This lower hull carries a tracked pool cleaner, 20,000 a year, through chlorine, sun, knocks and a 160 N lift taken through the shell; it must drain at the tail. From the tracks' rear end, 15 mm behind the hull's own, the middle and the ground (x, y, z in mm) it holds axle bushes, 12 bore with 40 flanges, at (39, ±153.5, 39) and (349, ±158, 72); bushes of 22 at (370, ±136, 47.5) for brushes of 48 radius; a motor box by 21 mm collars at x 316, z 91 and feet at (196 and 307, ±108, 60); a battery, 88 x 232, at (255, 0, 19); a basket, 113 x 239 at its foot, at (102.5, 0, 30); and a suction channel, 28 x 154, at x 112. It also takes the battery's screws at (204.5 and 305.5, ±80, 48); the channel's at x 86 and 138, y 0 and ±80; the nose's at (380, ±90, 112); those of the support between the brushes at (350 and 368, 0, 100.6); two trim weights, 30 x 196, screwed down at (181.5, ±76, 29); the side covers' 11 mm posts at x 138.5, z 49.5 and x 238, z 60; and the four plugs of a drain flap at x 68, y ±25 and ±75. Gears 43 mm across turn about the brushes' axis, from y ±145.5 to ±157.5. The shell rests on a plane rising forward at 12° from z 50.5, with screws at x 75, 175 and 270, y ±148, and the hull stays within y ±145 except inside the track loops.

One moulding keeps axles, brushes and motor collars in the same walls, so their distances don't depend on assembly. ASA stands sun and pool water. The core forms the tub from above, and a slide on each flank forms the axles and bush seats.

Floor, tail and arch are 3.5 mm thick, stiffened by 2.1 mm floor ribs. With their draft the flanks run from 3.3 mm at the rim to 4.5 at the floor, and the cheeks beside the brushes thin to 2.9 at their foot. Each axle is a 12 mm stub on a ribbed drum, 36 mm across at the rear and 40 at the front. The drum reaches out to the bush's flange and spreads a knock over the wall; four keys stop the bush from turning. Below and ahead, a quarter of the front drum's round is cut away from y ±144.4 outward to clear the brush's gear, and there it doesn't back the bush's flange.

The arch over the brushes has a radius of 49.2, which clears their tips by 1.2 mm. Stepped ribs carry the basket and guide it home. Hollow towers let the motor box and battery be screwed from below. Six lugs inside the track loops take the shell's screws, 27 N each on average in the lift. Twenty slots at the tail drain the hull.

CAD program (build123d, mm):

```python
"""Chassis."""

import math
from functools import cache
from build123d import *

def sin(angle):
    return math.sin(math.radians(angle))


def cos(angle):
    return math.cos(math.radians(angle))


def tan(angle):
    return math.tan(math.radians(angle))


def polar(centre, radius, angle):
    return centre[0] + radius * cos(angle), centre[1] + radius * sin(angle)


def paired(places):
    """Each place (x, y, ...) on the right and on the left."""
    return [(x, side * y, *rest) for x, y, *rest in places for side in SIDES]


SIDES = (-1, 1)  # right, left
WALL = 2.5
DRAFT = 1
RIB_DRAFT = 0.6
SMALL, MEDIUM, LARGE = 2.9, 3.5, 4.2  # screws for plastics
PILOT = {SMALL: 2.3, MEDIUM: 2.8, LARGE: 3.3}
CLEAR = {SMALL: 3.3, MEDIUM: 3.9, LARGE: 4.6}
BOSS = {SMALL: 6.4, MEDIUM: 7.6, LARGE: 9}
WHEELBASE, SLOPE = 312, 12
IDLER = (39, 39)
WHEEL = polar(IDLER, WHEELBASE, SLOPE / 2)
TRACK_Y = 145
STUB_D = 12
BUSH_LENGTH = 19
BUSH_DRAFT = 0.5
AXLES = ((IDLER, 8.5), (WHEEL, 13))  # centre and the level of its bush
KEY_THICK, KEY_DEPTH, ROSETTE_RS = 3, 2, (18, 20)
CHEEK_RIBS, CHEEK_RIB_R = (0, 45, 90, 180, 225, 270), 46  # about the front axle
MODULE = 2
RING_TEETH, PINION_TEETH, ROLLER_TEETH = 51, 13, 19
DRIVE_ANGLE, ROLLER_ANGLE = 150, -49
DRIVE = polar(WHEEL, MODULE * (RING_TEETH - PINION_TEETH) / 2, DRIVE_ANGLE)
ROLLER = polar(WHEEL, MODULE * (RING_TEETH - ROLLER_TEETH) / 2, ROLLER_ANGLE)
ROLLER_BUSH_D = 22
ROLLER_BUSH_FLAT = 10
HOOD_R, SUPPORT_XS = 49.2, (350, 368)
POSTS = (100, 200)
POST_D = 11
SPLIT_Z = 50.5
REAR_X = 8
REAR_LEAN = 7
HALF_WIDTH = 140
WAIST_X, WAIST_ANGLE, WAIST_R = 90, 6, 400
LUG_PLACES = paired([(75, 148), (175, 148), (270, 148)])
FLOOR_Z, CHASSIS_WALL, TAIL_R = 14.6, 3.5, 20
FLOOR_RIB_YS, FLOOR_RIB_XS, FLOOR_RIB_Z = (-60, -20, 20, 60), ((74, 96), (128, 206), (301, 319)), 27
LIP, CHEEK_R, NOSE_R, BAY_Y = (405.5, 85.5), 55, 38, 136.3
NOSE_SCREWS = paired([(380, 90, 112)])
INLET_X, INLET_LENGTH, INLET_WIDTH = 112, 150, 24
INLET_SCREW_X, INLET_SCREW_YS, INLET_BOSS = 26, (-80, 0, 80), 8.5
DRAIN_X, DRAIN_SLOTS, DRAIN_PITCH = 50, 20, 9
PLUG_X, PLUG_YS = 68, (-75, -25, 25, 75)
WEIGHT_SCREWS = paired([(181.5, 76, 29)])
BASKET_X, BASKET_LENGTH, BASKET_WIDTH, BASKET_Z = 102.5, 118, 244, 30
BASKET_HEIGHT = 136
BOX_FEET = paired([(196, 108, 60), (307, 108, 60)])
COLLAR_D = 21
BATTERY = (255, 0, 18.8)
BATTERY_SCREWS = paired([(204.5, 80, 48), (305.5, 80, 48)])
SIDE_VIEW = Plane.XZ
SPLIT = Plane((0, 0, SPLIT_Z), x_dir=(cos(SLOPE), 0, sin(SLOPE)), z_dir=(-sin(SLOPE), 0, cos(SLOPE)))


def outline(corners):
    """A sketch through corners (u, v), or (u, v, radius) where they are round."""
    points, ends, edges = [Vector(c[0], c[1]) for c in corners], [], []
    for k, (p, corner) in enumerate(zip(points, corners)):
        a, b = (points[k - 1] - p).normalized(), (points[(k + 1) % len(points)] - p).normalized()
        r, half = corner[2] if len(corner) > 2 else 0, a.get_angle(b) / 2
        ends.append((p + a * (r / tan(half)), p + (a + b).normalized() * (r / sin(half) - r), p + b * (r / tan(half))) if r else (p,))
    for this, following in zip(ends, ends[1:] + ends[:1]):
        if len(this) > 1:
            edges.append(Edge.make_three_point_arc(*this))
        if (following[0] - this[-1]).length > 1e-6:
            edges.append(Edge.make_line(this[-1], following[0]))
    return Face(Wire(edges))


def oblong(length, width, r=0, at=(0, 0)):
    return outline([(at[0] + u * length / 2, at[1] + v * width / 2, r) for u, v in ((-1, -1), (1, -1), (1, 1), (-1, 1))])


def between(u0, u1, v0, v1, r=0):
    return oblong(abs(u1 - u0), abs(v1 - v0), r, ((u0 + u1) / 2, (v0 + v1) / 2))


def section(corners):
    """Half the section of a round piece, corners (radius, level), to be revolved about Z."""
    return SIDE_VIEW * outline(corners)


def prism(sketch, start, end, draft=0, on=Plane.XY):
    """The sketch at level start, extruded to level end and narrowing by the draft."""
    way = Vector(0, 0, end - start)
    solid = Solid.extrude(sketch.moved(Pos(0, 0, start)), way)
    if draft:
        walls = [f for f in solid.faces() if abs(f.normal_at().Z) < 0.5]
        solid = solid.draft(walls, Plane((0, 0, start), z_dir=way), draft)
    return on * solid


def slab(sketch, y0=-200, y1=200):
    """A side view (x, z) extruded across the body."""
    return prism(sketch, -y0, -y1, on=SIDE_VIEW)


def cone(at, d, start, end, draft=0, on=Plane.XY):
    """Round, d across at level start, narrowing toward level end by the draft."""
    base, height = Plane((at[0], at[1], start), x_dir=(3, 4, 0), z_dir=(0, 0, end - start)), abs(end - start)
    return on * (Solid.make_cone(d / 2, d / 2 - height * tan(draft), height, base) if draft else Solid.make_cylinder(d / 2, height, base))


def turned(corners, on=Plane.XY):
    return on * Solid.revolve(section(corners), 360, Axis.Z)


def rib(sketch, y, thick, root):
    """A side view (x, z) at y, thickest at height root and drafted away from it."""
    box = sketch.bounding_box()
    low, high = min(box.min.Y, root) - 1, max(box.max.Y, root) + 1
    half = [(thick / 2 - abs(z - root) * tan(RIB_DRAFT), z) for z in (low, root, high)]
    wedge = outline([(y + h, z) for h, z in half] + [(y - h, z) for h, z in half[::-1]])
    return slab(sketch, y - thick, y + thick) & prism(wedge, box.min.X - 1, box.max.X + 1, on=Plane.YZ)


def web(a, b, thick, root, tip, on=Plane.XY):
    """A straight drafted rib from a to b in plan, standing from level root to level tip."""
    run = Vector(b[0] - a[0], b[1] - a[1])
    place = Location((a[0], a[1], 0), math.degrees(math.atan2(run.Y, run.X)))
    return on * (place * prism(between(0, run.length, -thick / 2, thick / 2), root, tip, RIB_DRAFT))


def boss(at, screw, tip, root):
    return cone(at, BOSS[screw], tip, root, -RIB_DRAFT)


def pilot(at, screw, mouth, end, on=Plane.XY):
    """A cored hole for a screw to cut its thread in, with a lead-in."""
    r, way = PILOT[screw] / 2 + 0.05, math.copysign(1, end - mouth)
    return on * (Pos(at[0], at[1]) * turned([(0, mouth - way * 0.2), (r + 0.65, mouth - way * 0.2), (r, mouth + way * 0.5),
        (r - abs(end - mouth) * tan(RIB_DRAFT), end), (0, end)]))


def ring_of(count, shape, first=0):
    return [Rot(0, 0, first + 360 * k / count) * shape for k in range(count)]


def cut(*tools):
    add(list(tools), mode=Mode.SUBTRACT)


def join(*features):
    add(list(features))


def axle(side, centre, turn=0, y=TRACK_Y):
    """A place on a cross axis, Z outward, turned as seen from the right."""
    return Location(Plane((centre[0], side * y, centre[1]), x_dir=(cos(turn), 0, sin(turn)), z_dir=(0, side, 0)))


def sloped(z0, x):
    return z0 + x * tan(SLOPE)


def crossing(p, angle, q, other):
    """Where the line through p at one angle meets that through q at the other."""
    run = ((q[0] - p[0]) * sin(other) - (q[1] - p[1]) * cos(other)) / sin(other - angle)
    return polar(p, run, angle)


def below(z0):
    """All that lies under a sloping level."""
    return slab(outline([(-100, -100), (550, -100), (550, sloped(z0, 550)), (-100, sloped(z0, -100))]), -250, 250)


def plan(inset=0, stretch=1):
    half = HALF_WIDTH - inset
    left = [(-60, half - (WAIST_X + 60) * tan(WAIST_ANGLE), 0), (WAIST_X, half, WAIST_R), (480, half, 0)]
    return outline([(x * stretch, -y, r) for x, y, r in left] + [(x * stretch, y, r) for x, y, r in left[::-1]])


def flank_y(x):
    return HALF_WIDTH - max(WAIST_X - x, 0) * tan(WAIST_ANGLE)


def lug_plan(x, y):
    out = math.copysign(1, y)
    return outline([(x - 5, out * 132), (x + 5, out * 132), (x + 4.4, y + out * 4.5, 4), (x - 4.4, y + out * 4.5, 4)])


def shaft_slot(grow=0):
    """Its round foot pilots the motor box's collar, and so sets the pinion's distance from the wheel's axle in the same wall."""
    half = COLLAR_D / 2 + 0.15 + grow
    return slab(outline([(DRIVE[0] - half, DRIVE[1] - half, half - 0.3), (DRIVE[0] + half, DRIVE[1] - half, half - 0.3), (DRIVE[0] + half + 1, 135),
                         (DRIVE[0] - half - 1, 135)]))


def flatted(d, flat, start, end, draft=0):
    return cone((0, 0), d, start, end, draft) & prism(between(-d, flat, -d, d), start, end, draft)


SUPPORT_SEAT = ROLLER[1] + HOOD_R + CHASSIS_WALL + 0.4


def hood(radius):
    """The room under the arch over the brushes."""
    arc = [polar(ROLLER, radius, a) for a in (180 - DRAFT, 100, 25)]
    foot = (arc[0][0] - arc[0][1] * tan(DRAFT), 0)
    return slab(Face(Wire([Edge.make_three_point_arc(*arc),
                           *Wire.make_polygon([arc[2], (440, arc[2][1]), (440, 0), foot, arc[0]], close=False).edges()])), -220, 220)


def nose_corner(inset=0):
    return crossing((LIP[0] - inset, LIP[1]), 90 + DRAFT, (0, SPLIT_Z - inset / cos(SLOPE)), SLOPE)


def tail_corners(inset):
    top = crossing((REAR_X, 0), 90 - REAR_LEAN, (0, SPLIT_Z), SLOPE)
    return [polar((top[0] + inset, top[1]), 3 * bool(inset), 90 + DRAFT),
            (top[0] + inset + (top[1] - FLOOR_Z) * tan(DRAFT), FLOOR_Z + inset, TAIL_R - inset)]


@cache
def chassis_room(inset=CHASSIS_WALL):
    side = outline([*tail_corners(inset), (430, FLOOR_Z + inset), (430, 150)])
    walls = prism(plan(inset - 0.2 - 10 * tan(0.7), 1 / cos(SLOPE)), 10, -130, 0.7, SPLIT)
    return (slab(side) & walls) - hood(HOOD_R + inset)


def tower(at, screw, seat):
    """A hollow post that rises from the floor, for a screw from below: its outside and its hollow."""
    d = 2 * screw + 1
    return cone(at, d + 4.4, seat, FLOOR_Z + 1, -DRAFT), cone(at, d, seat - CHASSIS_WALL, FLOOR_Z - 1, -DRAFT)


def towers():
    return [(p, LARGE, p[2]) for p in BOX_FEET] + [(p, MEDIUM, p[2]) for p in BATTERY_SCREWS]


INLET_SCREWS = [(INLET_X + side * INLET_SCREW_X, y) for side in SIDES for y in INLET_SCREW_YS]
INLET_SEAT = FLOOR_Z + INLET_BOSS + WALL
SEAL_SQUEEZED = 3.8


def stub(level, rosette):
    """A short axle on a ribbed drum, which reaches out to the bush's flange and spreads a knock over the wall; four keys hold the bush."""
    root = HALF_WIDTH - 9 - TRACK_Y
    with BuildPart() as stub:
        add(cone((0, 0), STUB_D - 0.1, level + BUSH_LENGTH - 0.5, root, -BUSH_DRAFT))
        chamfer(stub.edges().sort_by(Axis.Z)[-1], 0.5)
        with PolarLocations(0, 4):
            add(prism(between(0, 9.5, -KEY_THICK / 2, KEY_THICK / 2), level + KEY_DEPTH - 0.2, root, -RIB_DRAFT))
            add(web((0, 0), (rosette - 1, 0), KEY_THICK, root, level))
        with PolarLocations(0, 4, 45):
            add(web((0, 0), (rosette - 1, 0), 2.6, root, -1))
        add(cone((0, 0), 2 * rosette, level, root, -RIB_DRAFT) - cone((0, 0), 2 * rosette - 4.4, level, root, RIB_DRAFT))
    return stub.part


def basket_foot(size):
    return size / 2 - BASKET_HEIGHT * tan(DRAFT)


def basket_guides():
    """Stepped ribs on which the basket stands; their ramps bring it home from 12 aside."""
    step = lambda half, back: outline([(half - 8, FLOOR_Z + 1), (half + back + 1, FLOOR_Z + 1), (half + back, BASKET_Z + 32), (half + 13, BASKET_Z + 32),
                                       (half + 0.5, BASKET_Z + 10), (half + 0.3, BASKET_Z), (half - 7.5, BASKET_Z)])
    ends = [rib(step(basket_foot(BASKET_LENGTH), 14.5), y, 2.6, FLOOR_Z) for y in (-102, 102)]
    flanks = [rib(step(basket_foot(BASKET_WIDTH), 22), y, 2.6, FLOOR_Z) for y in (-35, 35)]
    guides = [g for r in ends for g in ring_of(2, r)] + [g for r in flanks for g in ring_of(2, r, 90)]
    return [Pos(BASKET_X, 0) * g & chassis_room(CHASSIS_WALL / 2) for g in guides]


outside = outline([*tail_corners(0), (LIP[0] - (LIP[1] - FLOOR_Z) * tan(DRAFT), FLOOR_Z, CHEEK_R), LIP, (*nose_corner(), NOSE_R)])
floor, inside = FLOOR_Z + CHASSIS_WALL, chassis_room(CHASSIS_WALL / 2)
posts = [polar(IDLER, x, SLOPE / 2) for x in POSTS]
with BuildPart() as chassis:
    add(slab(outside) & prism(plan(), 0, 200))
    # Stub axles, the roller's bearing seats, sockets of the covers, a rail and the shell's screw lugs
    for side in SIDES:
        gear_room = axle(side, ROLLER) * cone((0, 0), MODULE * (ROLLER_TEETH + 3.3), -0.6, AXLES[1][1] + 3, -RIB_DRAFT)
        join(*[axle(side, centre, 45) * stub(level, r) - gear_room for (centre, level), r in zip(AXLES, ROSETTE_RS)],
             axle(side, ROLLER) * cone((0, 0), ROLLER_BUSH_D + 5, -2, -7, -DRAFT))
        join(*[axle(side, WHEEL, a) * web((ROSETTE_RS[1] - 1, 0), (CHEEK_RIB_R, 0), 2.6, -7, -0.6) for a in CHEEK_RIBS])
        join(*[axle(side, p) * cone((0, 0), POST_D + 5, 12, -8, -DRAFT) for p in posts])
        join(*[axle(side, (0, 0)) * web((a[0], -side * a[1]), (b[0], -side * b[1]), 2, -12, -1)
               for a, b in (((48, FLOOR_Z + 3), (300, FLOOR_Z + 3)), *(((x, FLOOR_Z + 3), (x, z)) for x, z in posts))])
    join(*[prism(lug_plan(x, y), sloped(SPLIT_Z, x) - 22, sloped(SPLIT_Z, x) + 2) & below(SPLIT_Z)
           & prism(outline([(0, 200), (0, sloped(SPLIT_Z, x) - 40), (y * 1.1, sloped(SPLIT_Z, x) - 12), (y * 1.1, 200)]), 0, 400, on=Plane.YZ)
           for x, y in LUG_PLACES])
    cut(chassis_room(), hood(HOOD_R) & prism(oblong(900, 2 * BAY_Y - 0.4), 110, -5, -RIB_DRAFT))
    # Inside: towers, the inlet's curb, bosses, pads under the battery, guides of the basket and ribs
    join(*[tower(*t)[0] for t in towers()],
         prism(oblong(INLET_WIDTH + 11.5, INLET_LENGTH + 11.5, 8.7, (INLET_X, 0)), floor - 1, BASKET_Z - SEAL_SQUEEZED, DRAFT))
    join(*[cone(p, BOSS[MEDIUM] + 5, INLET_SEAT, floor - 1, -DRAFT) for p in INLET_SCREWS], *[boss(p, MEDIUM, p[2], floor - 1) for p in WEIGHT_SCREWS])
    join(*[boss(p, MEDIUM, p[2], 90) & inside for p in NOSE_SCREWS], *[cone((x, 0), 9, SUPPORT_SEAT, 90, -DRAFT) & inside for x in SUPPORT_XS])
    join(*[web((BATTERY[0] - 36, y), (BATTERY[0] + 36, y), 3, floor - 1, BATTERY[2]) for y in (-100, -40, 40, 100)])
    join(*basket_guides(), *[web((x0, y), (x1, y), 2.1, floor - 1, FLOOR_RIB_Z) & inside for x0, x1 in FLOOR_RIB_XS for y in FLOOR_RIB_YS])
    join(*[web((30, side * 126), (319, side * 126), 2.1, floor - 1, FLOOR_RIB_Z) & inside for side in SIDES])
    cut(*[tower(*t)[1] for t in towers()], *[cone(p, CLEAR[screw], seat - 4, seat + 1) for p, screw, seat in towers()],
        *[cone((x, 0), CLEAR[MEDIUM], 90, 105) for x in SUPPORT_XS])
    cut(prism(oblong(INLET_WIDTH + 4.5, INLET_LENGTH + 4.5, 5.2, (INLET_X, 0)), FLOOR_Z, BASKET_Z, -RIB_DRAFT),
        shaft_slot() - slab(between(0, 400, 0, 200), -130, 130))
    cut(*[cone(p, BOSS[MEDIUM] + 0.4, INLET_SEAT - WALL, FLOOR_Z - 1, -DRAFT) for p in INLET_SCREWS],
        *[cone(p, CLEAR[MEDIUM], FLOOR_Z, INLET_SEAT) for p in INLET_SCREWS], *[pilot(p, MEDIUM, p[2], floor) for p in WEIGHT_SCREWS],
        *[pilot(p, MEDIUM, p[2], p[2] - 11.5) for p in NOSE_SCREWS])
    for x, y in LUG_PLACES:
        top, out = sloped(SPLIT_Z, x), math.copysign(1, y)
        cut(pilot((x, y), MEDIUM, top + 0.3, top - 11.5),
            prism(between(x - 2.6, x + 2.6, out * flank_y(x), y - out * 3.6, 1), top + 2, top - 12, DRAFT))
    for side in SIDES:
        cut(*[axle(side, centre) * (pilot((0, 0), LARGE, level + 8, flank_y(centre[0]) - TRACK_Y - 1)
                                    + cone((0, 0), CLEAR[LARGE] + 0.2, level + 8.1, level + BUSH_LENGTH, -RIB_DRAFT)) for centre, level in AXLES])
        cut(axle(side, ROLLER) * flatted(ROLLER_BUSH_D, ROLLER_BUSH_FLAT, -12, -2))
        cut(*[axle(side, p) * turned([(0, -5), (3.5, -5), (3.6, HALF_WIDTH - TRACK_Y + 8), (POST_D / 2 + 0.15, HALF_WIDTH - TRACK_Y + 8),
                                      (POST_D / 2 + 0.3, 11.4), (POST_D / 2 + 0.9, 12), (0, 12)]) for p in posts])
    # Drain grille, and holes for its flap's plugs
    with Locations((DRAIN_X, 0, 0)), GridLocations(0, DRAIN_PITCH, 1, DRAIN_SLOTS):
        cut(prism(oblong(18, 5, 2), FLOOR_Z, floor, -2))
    cut(*[cone((PLUG_X, y), 4.2, FLOOR_Z, floor) for y in PLUG_YS])

result = chassis.part
```
